- A heavy robot arm turns half a circle each way on a fixed base. This part is its last mechanical stop, and it hangs free on the turning frame.
- Datum: the pivot, a horizontal 25 mm shoulder screw. It carries the part 360 mm from the turning axis, and its line passes that axis at 38 mm.
- A post on the base, 100 mm wide, has its top 108 mm below the pivot. There it spans 322 to 390 mm from the turning axis.
- A fixed seat must catch the part at 38° of swing either way. The seat's recess ends 49 mm above the pivot.
- The base's rim passes 238 mm below the pivot.
- A crash at full speed and load brings about 5.9 kJ. The part may be spoiled; the castings may not.
- 150 a year, plus spares.

The part has to absorb a blow, so it should yield rather than break. A plain round bar of S355 does that and costs little to replace. It is turned, cross-drilled and painted.

At 50 mm diameter its full plastic moment is 335 × 50³ / 6 = 7.0 kN m. The post pushes about 65 mm beyond the seat's edge, so the bar gives way at about 107 kN. Bending and friction should absorb an estimated 6.5 kJ; a crash test must confirm it.

It reaches 180 mm below the pivot. When it leans at 38° the post touches it about 117 mm along, which leaves some 60 mm to slide on as it bends. Hanging straight, it clears the rim by 58 mm.

The 40 mm above the pivot bear on the seat's opposite flank, and the 3 mm end chamfer helps that end clear the recess. The 25.03 mm reamed hole lets the bar swing freely, so its own weight returns it to the middle.

The part in CadQuery (millimetres):

```python
"""Stop pin. It hangs from z = 0. It is soft: a crash bends it over its seat, which takes the blow's energy, and it is then renewed."""

import cadquery as cq

REAM = 0.03  # the reamed hole is so much over the shoulder screw's 25 mm, so that the pin swings freely

STOP_PIN = 50

pin = (
    cq.Workplane("XY", origin=(0, 0, -180))
    .circle(STOP_PIN / 2)
    .extrude(180 + 40)
    .faces("<Z or >Z")
    .edges()
    .chamfer(3)
)
hole = cq.Workplane("YZ").circle((25 + REAM) / 2).extrude(STOP_PIN, both=True)

result = pin.cut(hole)
```
